Design the outer housing of a bench hot plate, 1,000 a year. Datum: centre of the hot unit, x to the rear, y to the user's left, z up from the housing's lower edge.

- Hot unit: 194 mm square, z 40 to 89, its walls up to 80 °C. It must not touch the housing. Drains in its floor at x 91.5 must empty outside.
- Frame inside, which carries the load: 210.8 wide, rear edge at x 101. It is welded to the housing's sides and rear wall before either is coated.
- A shield leans from x −80, z 30 to x −106, z 66. In front of it goes a 48 x 48 controller (IEC 61554, 45 deep) at y −30, facing a standing user, and beside it an M22 button at y −77.
- Rear wall, at z 17.5: C14 inlet at y −48 (27.5 x 20, M3 screws 20 either side); 12 mm fuse holder at y −88, with a flat 5.2 from its axis.

Solvent splashes are wiped off.

The frame carries the load, so the housing can be 1 mm DC01, laser-cut as one blank, folded with five bends, spot-welded to the frame along both sides, then welded at the corners and along the rear wall, and powder-coated. At 213 mm wide it leaves 0.2 mm of play over the frame, and the rear wall's inner face meets the frame's edge at x 101.

The panel slopes at 36°, square to the shield, so the controller's body lies along it and its front faces up to the user. From the ridge, 75 mm high, the deck falls to 36 mm at the rear. Its window is 200 mm wide, which leaves 3 mm on each side of the hot unit. The window's rear edge is near x 88, so the drains at 91.5 drip onto the deck outside and run off.

Powder adds 0.07 mm to each edge. I cut the controller's opening at 45.4 mm and the button's hole at 22.6, which leaves about 45.3 and 22.5. The fuse hole has a flat to stop the holder turning.

The part in OpenSCAD (millimetres):

```openscad
// Shell. z starts at the bench, FOOT_H below the housing's lower edge.

$fn = 96;

T = 1;
BEND = 2 * T;  // outside radius; every bend has one thickness inside
SEAM = 0.2;  // corner seams and reliefs as the brake leaves them for the welder
CLEAR_3 = 3.4;  // clearance hole
FOOT_H = 10;
SHELL_W = 213;
FRONT_X = -153;
RIDGE_X = -107;
REAR_X = 102;
NOSE = [FRONT_X, FOOT_H + 42];
RIDGE = [RIDGE_X, FOOT_H + 75];
TAIL = [REAR_X, FOOT_H + 36];
PANEL_L = norm(RIDGE - NOSE);
DECK_L = norm(TAIL - RIDGE);
PANEL_ANGLE = atan2(RIDGE.y - NOSE.y, RIDGE_X - FRONT_X);
DECK_ANGLE = atan2(RIDGE.y - TAIL.y, REAR_X - RIDGE_X);
WINDOW_FROM = 7;
WINDOW_L = 191;
WINDOW_W = 200;
CONTROLLER_AT = [30, 27];  // on the panel
CONTROLLER_CUT = 45.4;  // IEC 61554: 45 +0.6/-0 square once coated
BUTTON_AT = [77, 30];  // on the panel
BUTTON_HOLE = 22.6;  // IEC 60947-5-1: 22.3 +0.4/-0 once coated
INLET_AT = [-48, 0];  // on the rear wall
INLET_CUT = [27.5, 20];
INLET_SCREWS = [[-20, 0], [20, 0]];  // IEC 60320 C14
FUSE_AT = [-88, 0];  // on the rear wall
FUSE_BARREL = 12;
FUSE_FLAT = 5.2;  // the flat stops it turning
FUSE_PLAY = 0.25;

toe = [FRONT_X, FOOT_H];
heel = [REAR_X, FOOT_H];
half = SHELL_W / 2;
at_ridge = setback(PANEL_ANGLE + DECK_ANGLE);
at_tail = setback(90 - DECK_ANGLE);

// From a bend's outside corner to where the flat begins.
function setback(angle) = BEND * tan(angle / 2);

// The point that lies so far before a corner, coming from start.
function short_of(corner, start, by) = corner + (start - corner) / norm(start - corner) * by;

function heading(a, b) = atan2(b.y - a.y, b.x - a.x);
function left(way) = [-sin(way), cos(way)];

// Arc around the corner b of a left turn, so deep inside the sheet.
function bend(a, b, c, depth = 0) =
    let (
        way = heading(a, b),
        angle = (heading(b, c) - way + 360) % 360,
        centre = b - setback(angle) * [cos(way), sin(way)] + BEND * left(way),
        steps = 24
    )
    [for (i = [0 : steps]) centre - (BEND - depth) * left(way + angle * i / steps)];

// One face of the bent sheet, from end to end.
function face(corners, depth) =
    let (n = len(corners))
    concat(
        [corners[0] + depth * left(heading(corners[0], corners[1]))],
        [for (i = [1 : n - 2]) each bend(corners[i - 1], corners[i], corners[i + 1], depth)],
        [corners[n - 1] + depth * left(heading(corners[n - 2], corners[n - 1]))]
    );

// Section of bent sheet from its outside corners, which turn left.
module section(corners) {
    inside = face(corners, T);
    polygon(concat(
        face(corners, 0),
        [for (i = [len(inside) - 1 : -1 : 0]) inside[i]]
    ));
}

// x to the user's right, y up the slope
module on_panel(at)
    translate([FRONT_X, 0, NOSE.y]) rotate([PANEL_ANGLE, 0, -90])
        translate([at.x, at.y, 0]) children();

module on_deck()
    translate([RIDGE_X, 0, RIDGE.y]) rotate([0, DECK_ANGLE, 0]) children();

module on_rear(at)
    translate([REAR_X, 0, FOOT_H + 17.5]) rotate([90, 0, 90])
        translate([at.x, at.y, 0]) children();

// Extrudes a side view evenly to both sides of the middle.
module across(width)
    rotate([90, 0, 0]) linear_extrude(width, center = true) children();

module side() {
    translate([0, T - half, 0]) rotate([90, 0, 0]) linear_extrude(T)
        difference() {
            polygon(concat([heel, TAIL, RIDGE], bend(RIDGE, NOSE, toe), [toe]));
            translate(RIDGE) rotate(-DECK_ANGLE) translate([-10, -BEND])
                square([DECK_L + 20, 2 * BEND]);
        }
    // the side folds down from the deck
    on_deck() translate([at_ridge, 0, 0]) rotate([90, 0, 90])
        linear_extrude(DECK_L - at_ridge - at_tail)
            section([[5 - half, 0], [-half, 0], [-half, -5]]);
}

module sheet() {
    side();
    mirror([0, 1, 0]) side();

    // deck, folded down at ridge and tail
    across(2 * (half - BEND))
        section([heel, TAIL, RIDGE, short_of(RIDGE, NOSE, PANEL_L / 2)]);

    // panel, front wall and rear wall reach the sides
    across(2 * (half - T - SEAM)) {
        section([short_of(RIDGE, NOSE, at_ridge), NOSE, toe]);
        translate([REAR_X - T, FOOT_H]) square([T, TAIL.y - FOOT_H - at_tail]);
    }
}

module fuse_hole() {
    r = FUSE_BARREL / 2 + FUSE_PLAY;
    difference() {
        circle(r);
        translate([-r - 1, FUSE_FLAT + FUSE_PLAY]) square([2 * r + 2, r]);
    }
}

difference() {
    sheet();

    on_deck() translate([WINDOW_FROM + WINDOW_L / 2, 0, 0])
        cube([WINDOW_L, WINDOW_W, 3 * T], center = true);

    on_panel(CONTROLLER_AT)
        cube([CONTROLLER_CUT, CONTROLLER_CUT, 3 * T], center = true);
    on_panel(BUTTON_AT)
        cylinder(d = BUTTON_HOLE, h = 3 * T, center = true);

    on_rear(INLET_AT) {
        cube([INLET_CUT.x, INLET_CUT.y, 3 * T], center = true);
        for (at = INLET_SCREWS)
            translate(at) cylinder(d = CLEAR_3, h = 3 * T, center = true);
    }
    on_rear(FUSE_AT)
        linear_extrude(3 * T, center = true) fuse_hole();
}
```
